A robot's elbow can turn almost a full circle, and one sacrificial ring on the link arm catches a cast aluminium lug from either side at the ends of that travel. The ring sits on a steel sleeve 23.96 mm thick that stands out of a flat pad, 120 mm from the elbow axis; measured from the pad, the lug covers everything from 2 mm outward, and the sleeve's 28 mm collar begins at 20 mm. The drive can lean on the ring with 13 kN, which it must bear, while an overrun brings 190 J, after which the ring is replaced. More than 42 mm across, it would touch the lug inside the working range; more than 40 mm across, it would rub on the round housing that carries the lug and turns past 20 mm from the ring's centre. Oil and coolant reach it, and 1,000 are needed a year, besides spares.

The ring has to be firm under the drive and yet give way in an overrun, so I want a tough plastic that yields rather than shatters. Unfilled PEEK does that and stands oil and coolant. PA6 would cost less, but it is too weak for the overrun, as the sum below shows.

A plain ring works from both sides and needs no orientation. Spread over the sleeve, 13 kN on about 24 x 18 mm is 30 MPa, which PEEK bears. At 36 mm outside, its surface would stand only 4 mm proud of the sleeve's 28 mm collar. To absorb 190 J in those 4 mm, it would have to push back with about 48 kN on average. But the flat lug meets the round ring along a line, and ends about 6 mm past the ring's middle, so in 4 mm it would displace only 51 mm² of the ring's section over 18 mm of length, or 0.92 cm³. PA6 yields at about 80 MPa dry and 45 MPa soaked with coolant, so it would absorb only some 75 J, or 40 J when wet, before the lug struck the steel collar. Unfilled PEEK yields at about 120 MPa, wet or dry, but in that size it too would absorb only some 110 J. So the ring is of PEEK and 38 mm outside, and I ask the sleeve's designer to turn the collar down from 28 to 26 mm, and to leave its edge toward the ring sharp, as the shoulder behind the ring is then only 1 mm high. The lug then has 6 mm to crush and displaces 1.6 cm³, which absorbs about 192 J. As this leaves little to spare, one such ring should first be crushed in a press, under a block shaped like the lug's end. On a 28 mm collar, this ring would have only 5 mm to crush and absorb some 150 J, so it must not be fitted without the smaller collar. At 38 mm, the ring still stays 4 mm under the lug's limit on diameter and 2 mm under the housing's, so both keep clear over the working range.

The bore is 23.88 mm, a light press on the sleeve. The ring is 19.5 mm long: it fills the space up to the collar and stays 0.5 mm off the pad. It is turned from tube, which wastes little of a dear plastic and needs no mould.

The part in build123d (millimetres):

```python
"""A3 buffer, the ring at the elbow. z = 0 is the foot of the steel sleeve, 8 mm below the pad's face, and -z points out of the pad."""

from typing import NamedTuple
from build123d import *

X = Vector(1, 0, 0)
Z = Vector(0, 0, 1)
LEAD_IN = 0.5
SLIP = 0.04  # off the shaft of a pilot


class Round(NamedTuple):
    """A turned piece along z. outside, inside: (diameter, up to z) from start on; clips: (shaft, z, side) of circlips; keys: z of keyways."""

    start: float
    outside: list
    inside: list = ()
    clips: list = ()
    keys: list = ()
    edge: float = LEAD_IN


CIRCLIP = {10: (9.6, 1, 3.3), 14: (13.4, 1, 3.5), 20: (19, 1.2, 4), 24: (22.9, 1.2, 4.4), 30: (28.6, 1.5, 5)}  # DIN 471: groove, thickness, lugs
KEY_WIDTH, KEY_LENGTH, KEY_SUNK, KEY_SEAT = 3, 10, 1.8, 2.98  # DIN 6885 A 3 x 3 x 10, in a seat of 3 P9
NOTCH = 5
A2_STOP, A3_STOP = Round(-48, [(42, -45), (36 - SLIP, 0)], [(25, -32), (17, 0)]), Round(-30, [(28, -28), (24 - SLIP, 0)], [(17, -20), (11, 0)])
A2_BUFFER, A3_BUFFER = [Round(stop.outside[0][1], [(d, end)], [(stop.outside[1][0] - 2 * SLIP, end)]) for stop, d, end in ((A2_STOP, 56, -19), (A3_STOP, 38, -8.5))]  # the A3 buffer is of PEEK, and needs a collar of 26 on its stop


def polygon(points, plane=Plane.XY):
    return Face(Wire.make_polygon([plane.from_local_coords(p) for p in points]))


def turn(profile, plane=Plane.XY, mode=Mode.ADD):
    """Revolves (radius, height) points about the plane's normal."""
    revolve(polygon([(r, 0, h) for r, h in profile], plane), Axis(plane.origin, plane.z_dir), mode=mode)


def disc(plane, d, low, high, bore=0, mode=Mode.ADD):
    turn([(bore / 2, low), (d / 2, low), (d / 2, high), (bore / 2, high)], plane, mode)


def spots(holes, rise=0.0):
    return [holes.face.location * Pos(*point, rise) for point in holes.points]


def hole_shape(holes):
    profile = [(0, 0), (holes.sunk[0] / 2, 0), (holes.sunk[0] / 2, -holes.sunk[1]), (holes.d / 2, -holes.sunk[1])] if holes.sunk else [(0, 0), (holes.d / 2, 0)]
    if holes.kind == "notch":
        profile = [(0, LEAD_IN), (NOTCH / 2 + LEAD_IN, LEAD_IN), (holes.d / 2, (holes.d - NOTCH) / 2)]
    profile.append((holes.d / 2, -holes.depth))
    if holes.kind == "tapped":
        profile += [(holes.drill / 2, -holes.depth), (holes.drill / 2, -holes.drill_depth)]
    if holes.kind == "reamed":
        profile += [(holes.d / 2 - 0.04, -holes.depth), (holes.d / 2 - 0.04, -holes.depth - 1)]
    return Solid.revolve(polygon([(r, 0, h) for r, h in [*profile, (0, profile[-1][1])]]), 360, Axis.Z)


def drill(*patterns):
    add([hole_shape(holes).moved(at) for holes in patterns for at in spots(holes)], mode=Mode.SUBTRACT)


def contour(piece, side):
    """(radius, z) along the outside (1) or inside (-1) of a turned piece, with its edges chamfered."""
    steps, points, low = piece.outside if side > 0 else piece.inside, [], piece.start
    for k, (d, high) in enumerate(steps):
        r, edge = d / 2, piece.edge
        opens = k == 0 or side * (d - steps[k - 1][0]) > 0
        closes = side * (d - steps[k + 1][0]) > 0 if k + 1 < len(steps) else high == piece.outside[-1][1]
        points += [(r - side * edge, low), (r, low + edge)] if opens else [(r, low)]
        points += [(r, high - edge), (r - side * edge, high)] if closes else [(r, high)]
        low = high
    return points


def groove(clip):
    """Diameter, lower and upper flank of a circlip's groove."""
    shaft, z, side = clip
    return (CIRCLIP[shaft][0], *sorted((z, z + side * (CIRCLIP[shaft][1] + 0.1))))


def turned(piece):
    outside, inside = contour(piece, 1), contour(piece, -1)
    end, floor = outside[-1][1], inside[-1][1] if inside else piece.start
    turn([*outside, *([] if floor == end else [(0, end), (0, floor)]), *inside[::-1]])
    for clip in piece.clips:
        d, low, high = groove(clip)
        disc(Plane.XY, d + 4, low, high, d, Mode.SUBTRACT)
    for z in piece.keys:
        extrude(key_outline(Plane((seat_radius(piece, z) - KEY_SUNK, 0, z), x_dir=Z, z_dir=X), width=KEY_SEAT), KEY_WIDTH, mode=Mode.SUBTRACT)


def seat_radius(piece, z):
    return next(d / 2 for d, high in piece.outside if z < high)


def key_outline(plane, length=KEY_LENGTH, width=KEY_WIDTH):
    with BuildSketch(plane) as sketch:
        SlotOverall(length, width)
    return sketch.sketch


def round_piece(piece, *patterns, seal_track=None):
    with BuildPart() as part:
        turned(piece)
        if seal_track:
            d, low, high = seal_track
            disc(Plane.XY, d + 1, low, high, d, Mode.SUBTRACT)
        if patterns:
            drill(*patterns)
    return part.part


result = round_piece(A3_BUFFER)
```
